Two aluminium booms enter an antenna's box side by side and form a live feed line. Something between their rear ends must hold them at the right angle and keep them electrically apart.

Datum: the inner face of the box's front wall, on the antenna's axis, looking forward.

- The booms are 20 mm square. Their inner faces are 14.6 mm from the axis at the wall and open by 0.9° each toward the rear. They end 40 mm behind the wall.
- Two M5 screws pass sideways through each boom, 10 and 30 mm behind the wall, and reach 10 mm past it. They sit 3.5 mm above the axis on the right, 3.5 mm below on the left.
- Two M4 screws come through the wall, 27 mm above and below the axis, and reach 15 mm in.
- The box is 84 mm high inside. Its front wall meets top and bottom in corners of 8 mm radius.
- Each boom presses with about 60 N, in any direction across it.

Annual quantity: 200.

The piece is a block of acetal with two slanted sides, 30.5 mm wide at the rear and 29.2 mm at the front. Milling both slants in one clamping sets the booms' angle directly, with nothing to adjust. Acetal insulates and takes all the threads.

It runs the full 40 mm from the wall to the booms' ends, so both pairs of screws pull against a long flat seat. Its height of 70 mm leaves 6 mm of material outside the M4 threads and 7 mm free in the box above and below. But the box's rounded corners leave only 68 mm of the wall flat, and square front edges would foul them by 0.06 mm at top and bottom. A 2 mm chamfer on both edges clears the corners, so that the piece seats flat on the wall over 66 mm of its height. At the mouths of the M4 threads it still leaves 4 mm of material outside them.

The M4 threads are 17 mm deep for 15 mm of screw. The M5 threads are 11.5 mm deep for 10 mm. With the tap drill's run-out they stop about 1 mm short of the middle, and the opposite pairs lie 7 mm apart in height, so screws from the two live booms never meet.

CAD program (FreeCAD, mm):

```python
"""Wedge. Insulates the booms' rear ends from each other and sets their angle.

x runs forward along the antenna's axis from the box's outer rear face, and z is up.
The brief's datum, the inner face of the front wall, lies at x = 140.
"""

from math import cos, radians, sin, tan

import FreeCAD as App
import Part
from FreeCAD import Vector

PITCH = {4: 0.7, 5: 0.8}
BOX_L = 170
BOX_FRONT = 30
WEDGE_SCREW_Z = 27
WEDGE_THREADS = {4: 17, 5: 11.5}
WEDGE_H = 70
WEDGE_CHAMFER = 2  # clears the rounded corners at the box's front wall
ROOM_END = BOX_L - BOX_FRONT
BOOM, BOOM_ANGLE = 20, 0.9
BOOM_START = 100
BOOM_END = 942.5
FEED_GAP = 4
BOOM_SCREWS_X = (110, 130)
BOOM_SCREW_Z = 3.5
SIDES = (-1, 1)


def boom_y(x):
    """From the antenna's axis to the middle of a boom."""
    return (FEED_GAP + BOOM) / 2 + (BOOM_END - x) * tan(radians(BOOM_ANGLE))


def boom_face(side):
    """The inner face of a boom, with x along the boom and z out of the wedge."""
    a = radians(BOOM_ANGLE)
    return App.Placement(
        Vector(-BOOM / 2 * sin(a), side * (boom_y(0) - BOOM / 2 * cos(a)), 0),
        App.Rotation(
            Vector(cos(a), -side * sin(a), 0),
            Vector(0, 0, -side),
            Vector(sin(a), side * cos(a), 0),
            "ZXY",
        ),
    )


def tapped(part, plane, points, d, depth):
    """Blind threads, and the tap drill's run-out beyond them."""
    pitch = PITCH[d]
    inward = plane.Rotation.multVec(Vector(0, 0, -1))
    for x, y in points:
        start = plane.multVec(Vector(x, y, 0))
        part = part.cut(Part.makeCylinder(d / 2, depth, start, inward))
        part = part.cut(Part.makeCylinder(round(d - pitch, 1) / 2, depth + 3 * pitch, start, inward))
    return part


rear, front = (boom_y(x) - BOOM / 2 / cos(radians(BOOM_ANGLE)) for x in (BOOM_START, ROOM_END))
outline = [(BOOM_START, -rear), (ROOM_END, -front), (ROOM_END, front), (BOOM_START, rear)]
wire = Part.makePolygon([Vector(x, y, -WEDGE_H / 2) for x, y in outline + outline[:1]])
wedge = Part.Face(wire).extrude(Vector(0, 0, WEDGE_H))
wedge = tapped(
    wedge,
    App.Placement(
        Vector(ROOM_END, 0, 0),
        App.Rotation(Vector(0, 1, 0), Vector(0, 0, 1), Vector(1, 0, 0), "ZXY"),
    ),
    [(0, side * WEDGE_SCREW_Z) for side in SIDES],
    4,
    WEDGE_THREADS[4],
)
# the antenna's second half is the first, turned about its axis
for side in SIDES:
    wedge = tapped(wedge, boom_face(side), [(x, BOOM_SCREW_Z) for x in BOOM_SCREWS_X], 5, WEDGE_THREADS[5])

# the top and bottom front edges
edges = [e for e in wedge.Edges if e.BoundBox.XMin > ROOM_END - 0.01 and e.BoundBox.ZLength < 0.01]
result = wedge.makeChamfer(WEDGE_CHAMFER, edges)
Part.show(result)
```
